- One of two ribs behind the upright of a small open-fronted press.
- Datum: the upright's back face, where it meets the foot plate.
- Upright: a plate 20 thick, 140 wide and 349 high. Screws M8 come through it at heights 55, 165 and 275.
- Foot plate: ends 100 mm behind the datum; M8 screws come up at 30 and 75 mm.
- Crown plate: lies on top at 349 and ends 45 mm behind the datum; one M8 screw comes down at 28 mm.
- The cylinder pushes the crown up with 3.5 kN, 90 mm in front of the upright's front face. The lower end of the loop is held up to about 119 mm.
- Bending of the upright should open the frame by less than 0.1 mm.
- 24 a year.

Alone, the upright has 93,000 mm4. Over its free 230 mm, 3.5 kN at 100 mm from its middle would tilt it by 4 mrad and lift the crown by 0.4 mm at the cylinder. So the rib is there for stiffness, not strength.

Two ribs 20 thick and 45 deep at the top, the shallowest place, raise the section to 1.55 million mm4, and the same force then opens it by about 0.03 mm, as long as the screws keep the joint shut.

Below, the rib deepens to 95 mm on the foot plate. The force bends the upright about as hard near the crown as lower down, but 45 mm is already stiff enough there, so the sloping back leaves out steel that isn't needed. I mill it from S235, so that the front edge and both ends are flat and square: they are the joints. All six M8 threads are in the rib, so every screw goes in from a neighbour's side.

The part in FreeCAD (millimetres):

```python
"""Brace. x = 0 is the upright's front face, 20 in front of the datum; z = 0 is the top of the foot plate."""

import FreeCAD as App
import Part
from FreeCAD import Vector

UP = Vector(0, 0, 1)
DOWN = Vector(0, 0, -1)
LEFT = Vector(-1, 0, 0)


def grid(xs, ys, zs):
    return [Vector(x, y, z) for x in xs for y in ys for z in zs]


PITCH = {3: 0.5, 4: 0.7, 5: 0.8, 6: 1, 8: 1.25, 10: 1.5, 12: 1.75, 16: 2, 20: 2.5}
PRESS_T = 20
PRESS_H = 365
PRESS_FOOT_T = 16
CROWN = (-150, 65)
BRACE_LOW = 95
BRACE_ROOTS, BRACE_TOP, BRACE_TIES = (50, 95), 48, (55, 165, 275)


def bore(shape, points, way, d, depth):
    """A round hole into the face that looks along way."""
    for p in points:
        shape = shape.cut(Part.makeCylinder(d / 2, depth, p, way * -1))
    return shape


def prism(corners, y, length):
    points = [Vector(x, y, z) for x, z in corners]
    outline = Part.Face(Part.makePolygon(points + points[:1]))
    return outline.extrude(Vector(0, length, 0))


def tapped(shape, points, way, size, depth):
    """Threaded to depth; a blind hole is drilled three pitches deeper."""
    pitch = PITCH[size]
    shape = bore(shape, points, way, size, depth)
    return bore(shape, points, way, size - pitch, depth + 3 * pitch)


UPRIGHT_H = PRESS_H - PRESS_FOOT_T

heel = PRESS_T + BRACE_LOW
part = prism([(PRESS_T, 0), (heel, 0), (heel, 15), (CROWN[1], UPRIGHT_H), (PRESS_T, UPRIGHT_H)], -PRESS_T / 2, PRESS_T)
part = tapped(part, grid([PRESS_T], [0], BRACE_TIES), LEFT, 8, 16)
part = tapped(part, grid(BRACE_ROOTS, [0], [0]), DOWN, 8, 15)
part = tapped(part, [Vector(BRACE_TOP, 0, UPRIGHT_H)], UP, 8, 16)

result = part
Part.show(result)
```
